Water and nitrogen enter a vacuum pump's cabinet low at the rear. One part holds their couplings and ties the rear panel to the deck.

Positions are (right of centre line, above floor) in mm, seen from behind.

- Deck: top at 108, with M5 threads 17.5 mm ahead of the rear panel's inner face, at -135, -68, 128 and 172. Keep the middle open for the exhaust: ±51.5, up to 127.
- Rear panel: lies against this part; M5 screws from behind at (-132, 180) and (166, 189). Its 34 mm sight opening at (68, 211) stays clear.
- Exhaust shield: M5 screws from behind at (±63, 118).
- Water couplings, M20: (74, 140), (104.5, 128). Nitrogen, M12: (-105.5, 128).
- Earth terminal, M6, at (164, 142), joined electrically to the deck.
- Cable tie mount, pushed into a 5 mm hole: (143, 140).
- Spare holes: 14 mm at (-86.5, 126), 5 mm at (181, 158), and 6 mm at (69.5, 179.5), behind one in the rear panel.
- Plugging on a hose pushes with about 100 N.
- One per machine, 1,000 a year.

Everything here mounts on one upright face that has to stand on the deck, so I make an angle: a wall 89 mm high with a 24.5 mm foot. It is laser-cut from 2 mm DC01 and bent once.

**Stiffness.** The exhaust opening splits the foot in two. The right-hand part is 135 mm wide and holds both water couplings. A push of 100 N, 32 mm above the deck, gives 100 x 32 / (135 x 2² / 6) = 36 MPa at the bend, even without help from the rear panel.

**Threads.** 2 mm of sheet is only 2.5 turns of M5. Four press-in nuts take the screws of panel and shield.

**Openings.** The couplings get holes of 20.2 and 12.2 mm. A shallow notch in the top edge stays 2 mm clear of the sight opening.

**Earth.** The plate is powder-coated, but its foot and the terminal's seat are masked. Otherwise the coating would insulate the terminal from the deck.

The model, in FreeCAD:

```python
"""Service plate.

y is counted forward from the rear panel's outer face, which lies 1.5 mm behind the inner face that the brief measures from.
"""

import math

import FreeCAD as App
import Part
from FreeCAD import Vector

DECK_Z = 108
SKIN_T = 1.5
FRAME_T = 2
EDGE_BREAK = 0.2  # the panels' cut edges are brushed before coating
SHORT_EDGE = 15
PIPE_GAP_X, PIPE_GAP_Z = 51.5, 127  # opening for the exhaust pipe
PANEL_SCREWS_LOW = ((-132, 180), (166, 189))
SPARE_HOLE_LOW = (69.5, 179.5)
OIL_WINDOW_AT, OIL_WINDOW_D = (68, 211), 34
SERVICE_X, SERVICE_TOP_Z = (-156, 186.5), 197
SERVICE_FOOT_Y, SERVICE_SCREWS = 26, [(x, 19) for x in (-135, -68, 128, 172)]
SERVICE_HOLES = ((-86.5, 126, 14), (181, 158, 5))
GAS_IN_AT, WATER_OUT_AT, WATER_IN_AT, TIE_MOUNT_AT, FRAME_EARTH_AT = (-105.5, 128), (74, 140), (104.5, 128), (143, 140), (164, 142)
TIE_MOUNT_HOLE = 5
SHIELD_SCREW = (63, 118)
CLEAR = {3: 3.4, 4: 4.5, 5: 5.5, 6: 6.6, 8: 9, 10: 11, 12: 13.5, 16: 18}
Y = Vector(0, 1, 0)
SIDES = (-1, 1)
FAR = 1000


def circles(d, *places):
    """Cutters through the upright wall, at (x, z)."""
    return [Part.makeCylinder(d / 2, SKIN_T + FRAME_T, Vector(x, 0, z), Y) for x, z in places]


def folded(start, end, t, top, corner, foot):
    """Bent sheet, extruded along x. The line is one face with sharp corners; the metal lies to its left."""
    y, z = corner
    outer, inner = 2 * t, t  # bend radii
    cy, cz = y + outer, z + outer
    diagonal = math.sqrt(0.5)

    def at(v, w):
        return Vector(start, v, w)

    def bend(radius):
        return Part.Arc(at(cy - radius, cz), at(cy - radius * diagonal, cz - radius * diagonal), at(cy, cz - radius)).toShape()

    profile = Part.Wire([
        Part.makeLine(at(y, top[1]), at(y, cz)),
        bend(outer),
        Part.makeLine(at(cy, z), at(foot[0], z)),
        Part.makeLine(at(foot[0], z), at(foot[0], z + t)),
        Part.makeLine(at(foot[0], z + t), at(cy, z + t)),
        bend(inner),
        Part.makeLine(at(y + t, cz), at(y + t, top[1])),
        Part.makeLine(at(y + t, top[1]), at(y, top[1])),
    ])
    return Part.Face(profile).extrude(Vector(end - start, 0, 0))


def break_edges(panel, size):
    """Breaks a panel's cut edges on both faces."""
    # the long edges low in the corner are the smooth limits of the bend
    bend_y, bend_z = SKIN_T + 2 * FRAME_T + 0.1, DECK_Z + 2 * FRAME_T + 0.1
    cut_edges = [e for e in panel.Edges
                 if e.Length > SHORT_EDGE and (e.CenterOfMass.y > bend_y or e.CenterOfMass.z > bend_z)]
    return panel.makeChamfer(size, cut_edges)


SHIELD_SCREWS = [(side * SHIELD_SCREW[0], SHIELD_SCREW[1]) for side in SIDES]
CLINCH = {3: (6.3, 4.2, 1.5), 4: (7.9, 5.4, 2), 5: (8.7, 6.4, 2)}  # body, shank, height

plate = folded(*SERVICE_X, FRAME_T, (SKIN_T, SERVICE_TOP_Z), (SKIN_T, DECK_Z), (SERVICE_FOOT_Y, DECK_Z))
plate = plate.cut(Part.makeBox(2 * PIPE_GAP_X, FAR, PIPE_GAP_Z, Vector(-PIPE_GAP_X, 0, 0)))
holes = circles(OIL_WINDOW_D + 4, OIL_WINDOW_AT)
for x, z, d in SERVICE_HOLES:
    holes += circles(d, (x, z))
plate = plate.cut(holes)
plate = break_edges(plate, EDGE_BREAK)

holes = circles(CLINCH[5][1], *PANEL_SCREWS_LOW, *SHIELD_SCREWS)
holes += circles(TIE_MOUNT_HOLE, TIE_MOUNT_AT)
holes += circles(6, FRAME_EARTH_AT, SPARE_HOLE_LOW)
holes += circles(12.2, GAS_IN_AT)
holes += circles(20.2, WATER_IN_AT, WATER_OUT_AT)
holes += [Part.makeCylinder(CLEAR[5] / 2, FRAME_T, Vector(x, y, DECK_Z)) for x, y in SERVICE_SCREWS]
plate = plate.cut(holes)

# the piece's origin lies at deck height
result = plate.translated(Vector(0, 0, -DECK_Z))
Part.show(result)
```
